Under each side of an office chair's seat we need a member that carries the armrest's post. Take the post's axis at your part's top face as datum; "inward" is toward the chair's middle.

The post is steel tube, 20 mm across the chair and 40 mm along it, leaning 3° outward, and is welded on. Three M6 screws go up into the seat: two 82 mm inward, 48 mm either side, and one 214 mm inward on the centreline. Each passes a steel spacer, 20 mm across, that stands on your top face. The tilt mechanism begins 247 mm inward. A plastic cover is held from below by one M6 screw, 28 mm inward.

The arm pad can be pushed outward with 400 N, 340 mm up, or down with 750 N, 30 mm outboard. No lasting bend is allowed. We need 40,000 a year, for dry offices.

The outward push rules: 400 × 0.34 = 136 N m, against about 43 N m from the downward one at the same section. A flat plate takes this without folds or gussets, and gives the post a level face to weld to. It is 10 mm S355, laser cut, then drilled and tapped, and powder coated with the post.

Beside the post the plate is 52 mm wide, leaving 6 mm each side for the weld. The weakest place is across the M6 hole for the cover: 46 mm of width is left, so 46 × 10² / 6 = 767 mm³ and 177 MPa, half of yield.

Further in, it spreads to 122 mm to reach the two outer screws, then narrows to the single inner one, stopping short of the mechanism. The middle of that triangle is cut out to save mass, with rounded corners. The screw holes are 7 mm.

The part in CadQuery (millimetres):

```python
"""Arm foot."""

import cadquery as cq

FOOT_T = 10
FOOT_HOLE_D = 7
FOOT_HOLES = [(-82, -48), (-82, 48), (-214, 0)]
ELBOW_SCREW_X = -28


def outline(half):
    """A plate from the corners (x, y, radius) of its +y half."""
    corners = half + [(x, -y, r) for x, y, r in reversed(half)]
    plate = cq.Workplane("XY").polyline([c[:2] for c in corners]).close().extrude(-FOOT_T)
    for x, y, radius in corners:
        corner = cq.selectors.NearestToPointSelector((x, y, -FOOT_T / 2))
        plate = plate.edges("|Z").edges(corner).fillet(radius)
    return plate


# a plate under the seat; its top is z = 0, with the post on the origin
foot = outline([(14, 26, 10), (-45, 26, 20), (-66, 61, 12), (-96, 61, 12), (-226, 12, 10)])
foot = foot.cut(outline([(-62, 12, 8), (-102, 39, 8), (-196, 7, 6)]))
foot = (
    foot.faces(">Z")
    .workplane(origin=(0, 0, 0))
    .pushPoints(FOOT_HOLES)
    .hole(FOOT_HOLE_D)
    .pushPoints([(ELBOW_SCREW_X, 0)])
    .hole(6)  # M6
)

result = foot
```
